- Lower half of a drone's plug-in battery; it drops into a bay from above and locks there.
- Datum: bay floor z 0, centre plane x 0, y aft from near the bay's front wall.
- Bay at the floor: 45.4 mm wide, y -0.3 to 80.2. From y 36 to 54, and above z 17 also from y 29 to 36, there is room out to x ±28.7.
- Contents: three lithium cells, 41 x 69 x 6.7 mm each, stacked flat; a socket 21 x 5.6 mm at y 4.6 with 1.2 mm thick ears, 25 mm over all, which the plug pushes upward.
- Two fixed catches: undersides at z 20.3, edges at x ±27.2, y 39 to 45.
- Two spring pins at (±26.6, 32.5) push up with 4 to 7 N each, tips at z 18.1 when locked.
- Finger and thumb release it near z 30, on both sides.
- A hollow cover is bonded on at z 20.7. It also houses the top 1.1 mm of the cells and the protection board that lies on them.
- 60,000 a year; -10 to 40 °C.

Lithium cells call for a flame-retardant case, and the locks must spring. Moulded PC-ABS V0 does both in one piece.

The tub is 45 x 80 mm at its foot, with walls and floor of 1.2 mm. It locks 0.5 mm above the bay floor, so it can be pushed past its seat while the hooks snap under the catches. The spring pins then press two side lugs up and take out the play.

Each latch arm stands outside the wall on a stiff block. It is 2 mm thick at the root and narrows from 9 to 4.8 mm, which spreads the bending along its 27 mm. The hook reaches x 28.1, an overlap of 0.9 mm. Freeing it takes roughly 6 N at the tab: 6 N x 26 mm over a 6 mm³ section is 26 MPa at the root.

The socket enters from below, and its ears bear on a shoulder, so the plug's push seats it.

The part in build123d (millimetres):

```python
"""Battery case. A tub, open at the top, with a springy latch arm outside each side wall. Drawn as locked, with the bay floor at z 39.8."""

import math
from build123d import *

SIDES = (1, -1)
DRAFT, SHUT_OFF = 1.0, 3
SHELL = 1.2
DECK_TOP_Z = 39.8
PACK_HALF, PACK_Y, PACK_TOP_Z = 22.5, (-0.6, 80), 60.5
OVER_TRAVEL = 0.5
PACK_Z = DECK_TOP_Z + OVER_TRAVEL
LATCH_Y, LATCH_W, LATCH_TIP, LATCH_TOP_Z = 42, (9, 4.8), (24.7, 26.4), 70.6  # a tab's outer edge stands 2 proud of the cover, for a fingertip
LATCH_ROOT, LATCH_ROOT_Z, LATCH_PAD = (24, 26), PACK_Z + 3, 5.8
HOOK_Z = 60
HOOK_OUT = 28.1
PLUNGER_AT = (26.6, 32.5)
RIM_LUG_Z = 57.9
PLUG_Y = 4.6
PLUG = (21, 5.6)
SOCKET_EAR = 2


def lean(height, degrees=DRAFT):
    return abs(height) * math.tan(math.radians(degrees))


def frame(x0, x1, y0, y1, z, r=0.0):
    """A level rectangle with corners of radius r."""
    (x0, x1), (y0, y1) = sorted((x0, x1)), sorted((y0, y1))
    face = Face(Wire.make_polygon([(x0, y0, z), (x1, y0, z), (x1, y1, z), (x0, y1, z)]))
    return (face.fillet_2d(r, face.vertices()) if r else face).outer_wire()


def rib(x0, x1, y0, y1, tip, root, r=0.0, draft=DRAFT):
    """An upright block, rib or pocket, of these sizes at its tip and wider at its root."""
    (x0, x1), (y0, y1), more = sorted((x0, x1)), sorted((y0, y1)), lean(root - tip, draft)
    return Solid.make_loft([frame(x0, x1, y0, y1, tip, r), frame(x0 - more, x1 + more, y0 - more, y1 + more, root, r and r + more)], True)


def skin(*outlines):
    """A ruled solid through outlines, each a list of corners."""
    return Solid.make_loft([Wire.make_polygon(corners) for corners in outlines], True)


def both(*shapes):
    """The shapes and their mirror images on the other side."""
    return [*shapes, *(shape.mirror(Plane.YZ) for shape in shapes)]


def pack_wall(inset, tip, root, z):
    """The battery case's outline, as it is at height z."""
    more = lean(z - PACK_Z) - inset
    return rib(-PACK_HALF - more, PACK_HALF + more, PACK_Y[0] + 0.6 - more, PACK_Y[1] + more, tip, root, max(1.6 - inset, 0.5))


def latch_profile():
    """A latch arm from the front: up its outer face, over the hook and the tab, and down its inner face."""
    (inner, outer), knee = LATCH_TIP, HOOK_Z - 3.1
    swell = LATCH_ROOT[1] + lean(knee - LATCH_ROOT_Z, SHUT_OFF)
    return [(LATCH_ROOT[1], LATCH_ROOT_Z), (swell, knee), (HOOK_OUT, HOOK_Z - 0.6), (HOOK_OUT, HOOK_Z), (outer + 0.2, HOOK_Z), (outer, LATCH_TOP_Z - 0.3), (outer - 0.3, LATCH_TOP_Z), (inner, LATCH_TOP_Z),
            (LATCH_ROOT[0], LATCH_ROOT_Z + 0.6), (LATCH_ROOT[0] - 0.1, LATCH_ROOT_Z + 0.2), (LATCH_ROOT[0] - 0.4, LATCH_ROOT_Z)]


def socket_room(grow, z0, z1, ear=0.0):
    return rib(-PLUG[0] / 2 - grow - ear, PLUG[0] / 2 + grow + ear, PLUG_Y - PLUG[1] / 2 - grow, PLUG_Y + PLUG[1] / 2 + grow, z1, z0, draft=0.5)


floor, top_x = PACK_Z + SHELL, PACK_HALF + lean(PACK_TOP_Z - PACK_Z)
half = lambda z: (LATCH_W[0] + (LATCH_W[1] - LATCH_W[0]) * (z - LATCH_ROOT_Z) / (LATCH_TOP_Z - LATCH_ROOT_Z)) / 2
pad = lambda z, x: frame(PACK_HALF - 1, x, LATCH_Y - LATCH_PAD - lean(z - PACK_Z, SHUT_OFF), LATCH_Y + LATCH_PAD + lean(z - PACK_Z, SHUT_OFF), z)
with BuildPart() as case:
    add(pack_wall(0, PACK_Z, PACK_TOP_Z, PACK_Z))
    chamfer(case.edges().group_by(Axis.Z)[0], 0.8)
    # each arm tapers from a stiff block, so that it bends along its length
    add(both(Solid.make_loft([pad(PACK_Z, LATCH_ROOT[1] - lean(LATCH_ROOT_Z - PACK_Z, SHUT_OFF)), pad(LATCH_ROOT_Z, LATCH_ROOT[1])], True)))
    add(both(Solid.make_loft([pad(LATCH_ROOT_Z, top_x + 0.2), pad(PACK_TOP_Z, top_x + 0.02)], True)))
    add(both(skin(*([(x, LATCH_Y + s * half(z), z) for x, z in latch_profile()] for s in SIDES))))
    # lugs for the spring plungers
    add(both(rib(PACK_HALF - 1, PLUNGER_AT[0] + 1.7, PLUNGER_AT[1] - 2.2, PLUNGER_AT[1] + 2.2, RIM_LUG_Z, PACK_TOP_Z)))
    add(pack_wall(SHELL, floor, PACK_TOP_Z + 1, floor), mode=Mode.SUBTRACT)
    # the socket comes from below, and the plug presses its ears against this shoulder
    add(socket_room(SHELL, floor - 0.1, floor + SHELL, SOCKET_EAR))
    add([socket_room(0.05, PACK_Z - 1, floor, SOCKET_EAR), socket_room(0.05, PACK_Z - 1, floor + 2)], mode=Mode.SUBTRACT)

result = case.part
```
